- Show face of a clothes drawer, four to a chest: 6,000 a year.
- Datum: middle of the lower edge, inner face.
- It closes a space 771 wide between a post and a door, with gaps of 3. Fronts repeat every 188 in height, with gaps of 2.
- Drawer sides, 15 thick, meet it at x ±362.75. Their connectors need bolts (thread 5 x 11) at z 64 and 102, and a dowel of 8, 10 deep, at z 83.
- The base, 3 thick and 720.5 wide, has its underside at z 44 and enters 5 deep.
- A bar under the base: dowels of 8, 10 deep, at x ±16, z 36.5.
- Pulled by two bought knobs with M4 x 25 screws, 10 of which enter the knob.
- A child may hang on one corner: 250 N.
- Wiped with a damp cloth.

The gaps fix the face at 765 x 186 mm, and the knob screws fix the thickness: 25 less 10 is 15 mm. It is MDF, routed, bored from behind and lacquered, with edges eased to 1 mm.

Only the two knob holes break the show face. They are 4.5 mm wide, at mid-height and 450 mm apart, for one hand each. The bolt pilots are 12 mm deep and leave 3 mm; the dowel holes leave 4 mm.

With a child on a corner, the dowel there carries the load in shear, and the two bolts keep the joint closed.

The base sits in a groove 3.5 mm wide and 6 deep, so it has play both ways. The groove is 726 mm long and stops behind the drawer sides. Cut right through, it would show at both ends of the front.

The part in OpenSCAD (millimetres):

```openscad
// Drawer front. The origin is the middle of the board; the brief's datum lies at y 7.5, z -93.

$fn = 96;

WIDTH = 1280;
HEIGHT = 870;
THIN = 15;  // MDF of door and drawers
EASE = 1;  // radius on the edges of lacquered boards
POST = 66;
LEG_H = 120;
DRAWERS = 4;
FRONT_W = 765;
GAP = 2;
SIDE_GAP = 3;
SLIDE_INSET = 2;  // keeps the slides clear of the post, and of the door however it is adjusted
X_OUT = WIDTH / 2;
X_POST = X_OUT - POST;
X_DOOR = -X_POST + FRONT_W + 2 * SIDE_GAP;  // the shut door's free edge
// The faces that carry the slides
X_BATTEN = -X_POST + SLIDE_INSET;
X_BAY = X_DOOR - SLIDE_INSET;
BODY_H = HEIGHT - LEG_H;
BOLT_PILOT = 3.5;
BOLT_L = 11;
DOWEL_D = 8;
DOWEL_IN = 10;
KNOB_SCREW_CLEAR = 4.5;
TIP_ROOM = 1;  // under bolts and dowels
FRONT_H = (BODY_H - (DRAWERS - 1) * GAP) / DRAWERS;
KNOB_PITCH = 450;
SLIDE_T = 13.25;  // side space between bare boards; four coats of 0.08 leave 12.93, the middle of the slide's 12.7 to 13.2
BOX_CAM_Z = [64, 102];
SLIDE_Z = 83;
BASE_Z = 44;
GROOVE_W = 3.5;
GROOVE_D = 6;
STIFFENER_DOWELS = 32;
BOX_W = X_BAY - X_BATTEN - 2 * SLIDE_T;  // as wide as can pass between post and door
BOX_IN = BOX_W - 2 * THIN;
GROOVE_Z = BASE_Z + GROOVE_W / 2;
FRONT_GROOVE_L = BOX_IN + 2 * (GROOVE_D + GROOVE_W / 2);
HANDS = [-1, 1];
BOX_SIDE_X = (BOX_W - THIN) / 2;
STIFFENER_Z = BASE_Z - THIN / 2;
EPS = 0.01;  // overlap of cutters with the faces they open

cams = [for (s = HANDS, z = BOX_CAM_Z) [s * BOX_SIDE_X, z]];
dowels = [
    for (s = HANDS) [s * BOX_SIDE_X, SLIDE_Z],
    for (s = HANDS) [s * STIFFENER_DOWELS / 2, STIFFENER_Z]
];
knob_screws = [for (s = HANDS) [s * KNOB_PITCH / 2, FRONT_H / 2]];

// The rear face, with heights measured from the lower edge and z into the board
module rear() {
    translate([0, THIN / 2, -FRONT_H / 2])
        rotate([90, 0, 0])
            children();
}

module eased_board(size, r) {
    hull()
        for (x = HANDS, y = HANDS, z = HANDS)
            translate([x * (size.x / 2 - r), y * (size.y / 2 - r), z * (size.z / 2 - r)])
                sphere(r = r);
}

module slot(length, width, depth) {
    translate([0, 0, -EPS])
        linear_extrude(depth + EPS)
            hull()
                for (s = HANDS)
                    translate([s * (length - width) / 2, 0])
                        circle(d = width);
}

module holes(points, d, depth) {
    for (p = points)
        translate([p.x, p.y, -EPS])
            cylinder(d = d, h = depth + EPS);
}

module front() {
    difference() {
        eased_board([FRONT_W, THIN, FRONT_H], EASE);
        rear() {
            translate([0, GROOVE_Z, 0])
                slot(FRONT_GROOVE_L, GROOVE_W, GROOVE_D);
            holes(cams, BOLT_PILOT, BOLT_L + TIP_ROOM);
            holes(dowels, DOWEL_D, DOWEL_IN + TIP_ROOM);
            holes(knob_screws, KNOB_SCREW_CLEAR, THIN + EPS);
        }
    }
}

front();
```
